In the sprung link of an outdoor inspection cart, this sliding rod joins a rod end to the spring inside the link's tube. Along the link, from the centre of the rod end's ball, the rod end's M8 thread opens at 36 mm and is 17 mm deep, a 4 mm jam nut follows it, and a bronze guide with an 8 mm bore runs from 81 to 129 mm; at rest the rod ends flush at 129 mm, where it pushes a spring guide and holds an M5 stem with 9 mm of thread. Further on the tube bends aside, and the pin at its far end stands 110 mm off the rod's axis, 1205 mm along from the ball. The rod slides 40 mm either way under 60 to 120 N, sees 288 N if the drive jams at mid-stroke, and is needed ten times a year.

The rod must slide in bronze, outdoors, and pull as well as push. I turn it from 303 stainless, since a plated rod would lose its coating on the bearing surface. The sliding length is 7.95 mm across, which leaves 0.05 mm in the guide.

It is 119 mm long. The M8 thread starts at 22 mm, so 14 mm sits in the rod end, and it runs on to 42 mm for the jam nut. Pushed in by 40 mm, the nut stops 1 mm short of the guide, but the end of the thread runs 1 mm into it. The thread's outside is therefore turned to 7.85 mm, which M8 allows, so that its crests clear the bronze. With rod and guide both ending at 129 mm, a rod pulled out by 40 mm has only 8 mm left in the guide, which is too short, since the pull is not only along the axis: the tube's offset adds 110/1205 = 9% of it sideways at the ball, 121 mm from the guide. The guide's two edges then bear 0.09 x (129 + 121)/8 = 2.8 times the pull, and at a friction of 0.15 the drag takes 43% of it, so the last of the stroke needs about 210 N instead of 120 N. So the rod is 12 mm longer at the inner end, and ends at 141 mm. I ask the designers of guide and tube to bring the guide to 141 mm too, and to set the spring, its seat and the seat's pin 12 mm further in; the seat then still ends 3 mm before the tube's bend. That keeps 20 mm in the guide, and the drag falls to 0.15 x 0.09 x (141 + 121)/20 = 18%. A spring of 120 N would still ask for 120/0.82 = 146 N, so I also ask for a softer one, with 60 N at rest and 98 N at the end of the stroke: 98/0.82 = 120 N. Wire of 1.3 mm instead of 1.5 mm gives this, with 43 working coils, 10.2 mm across, 192 mm long when free and 130 mm when fitted. The rod fits only together with the longer guide and the shifted seat.

The inner end is tapped M5, 12 mm deep, for the stem. The wall round it is 1.5 mm, and 288 N gives 288/30 = 10 MPa. Its sideways share, 26 N, also bends the rod at the guide's mouth when it is pulled out. The mouth is then 20 mm from the rod's end, beyond the tapped hole, where the rod is solid: 26 x 121/49 = 64 MPa. The pull adds 288/50 = 6 MPa there, and the sum of 70 MPa is under half of the 190 MPa at which 303 yields.

The part in CadQuery (millimetres):

```python
"""Link plunger."""

import cadquery as cq

PITCH = 0.8  # M5
ROD_END_L = 36
LINK_START = 85
GLAND_L = 56  # keeps 20 of the rod in the guide when it is pulled out
STEM_D = 5
STEM_THREAD = 10

PLUNGER_D = 8
THREAD_D = 7.85  # M8, with its crests turned down to clear the guide
PLUNGER_END = LINK_START + GLAND_L

# tapped hole for the stem, ending in the drill's point
depth = STEM_THREAD + 2
r, core = STEM_D / 2, (STEM_D - PITCH) / 2
drilled = depth + 2.5 * PITCH  # Full-diameter depth of the drill.
stem_hole = (
    cq.Workplane("XZ", origin=(0, 0, PLUNGER_END))
    .polyline([
        (0, 0.2),
        (r, 0.2),
        (r, -depth),
        (core, -depth),
        (core, -drilled),
        (0, -drilled - 0.6 * core),
    ])
    .close()
    .revolve(360, (0, 0, 0), (0, 1, 0))
)

plunger = (
    cq.Workplane("XY", origin=(0, 0, ROD_END_L - 14))
    .circle(THREAD_D / 2)
    .extrude(20)
    .union(
        cq.Workplane("XY", origin=(0, 0, ROD_END_L + 6))
        .circle((PLUNGER_D - 0.05) / 2)
        .extrude(PLUNGER_END - ROD_END_L - 6)
    )
    .faces("<Z or >Z")
    .edges()
    .chamfer(0.5)
    .cut(stem_hole)
)

result = plunger
```
